An unmanned vehicle has a camera and stop buttons on top of its head. When it backs through scrub, branches must meet a guard first.

- The guard stands on a 6 mm steel base plate, upright, its front 5 mm behind the head's rear wall.
- Camera: 78 mm wide, centred, top 91 mm above the base plate. Buttons: 65 mm either side of centre, tops at 89 mm.
- A cable gland, 22 mm across, sticks 25 mm out of the head's rear wall, on the centreline, 20 mm above the base. It is screwed in after the guard is in place.
- A steel strap, 36 mm high, is welded on behind the guard's top to form a loop.
- Load: 400 N fore and aft at the top bar.
- Painted outdoor equipment, 30 a year.

A flat plate does this with no bends: 10 mm S235, laser cut and welded to the base plate along its lower edge. Its foot is 90 mm wide, and it is 212 mm high, more than twice the height of what it guards. A branch lying across the path meets it before the lower buttons. One that stands or hangs would pass beside a plate as narrow as the foot: the buttons' heads, 34 mm across, lie 48 to 82 mm from the centre, and the foot ends at 45 mm. So from 45 mm above the base upward the plate is 174 mm wide, and reaches 5 mm past the buttons. A hand still gets to them from either side, past corners rounded to 10 mm. The window is 70 mm wide and starts at 95 mm, above camera and buttons. If it started at 72, a twig that points at the head would get through to the camera's top 19 mm.

A window from 95 to 176 mm leaves two legs of 52 x 10 mm and a top bar of 36 mm, which matches the strap. One leg alone bears a branch at the end of the bar: 400 N at 99 mm is 40 Nm, and on 867 mm³ that is 46 MPa.

The foot is the weak point, since the notch for the gland leaves two strips of 29 x 10 mm. With 400 N at mid-bar, 194 mm above the base plate, the moment is 78 Nm. Two strips have 967 mm³, so the stress is 80 MPa. At the end of the bar, 87 mm out, the load also twists the foot by 35 Nm. The strips, 61 mm apart, take that as 570 N each, which over the notch's 36 mm adds up to 21 Nm to one strip's 39. On its 483 mm³ that makes 124 MPa, below the 235 at which the steel yields.

At the foot an open notch, 32 mm wide and 36 high, clears the gland by 5 mm a side and lets it be screwed in from behind.

The model, in CadQuery:

```python
"""Guard hoop. It fends branches off the camera and the stop buttons.

Drawn lying flat: y is the height above the base plate, and z runs from the guard's back toward the head.
"""

import cadquery as cq

HOOP_W = 90  # of the foot
HOOP_TOP = (174, 45)  # width behind the stop buttons, and the height where it starts
HOOP_WINDOW = (70, 95)  # width, and the height where it starts: above camera and buttons
HOOP_H = 212
HOOP_T = 10
HOOP_BAR = 36
HOOP_GLAND = (0, 20)


def block(width, y0, y1, radius=0):
    body = cq.Workplane("XY", origin=(0, y0, 0)).box(width, y1 - y0, HOOP_T, centered=(True, False, False))
    return body.edges("|Z").fillet(radius) if radius else body


result = (
    block(HOOP_W, 0, HOOP_H)
    .union(block(HOOP_TOP[0], HOOP_TOP[1], HOOP_H, 10))
    .cut(block(HOOP_WINDOW[0], HOOP_WINDOW[1], HOOP_H - HOOP_BAR, 4))
    .cut(block(32, -HOOP_BAR, HOOP_GLAND[1] + 16, 12))
)
```
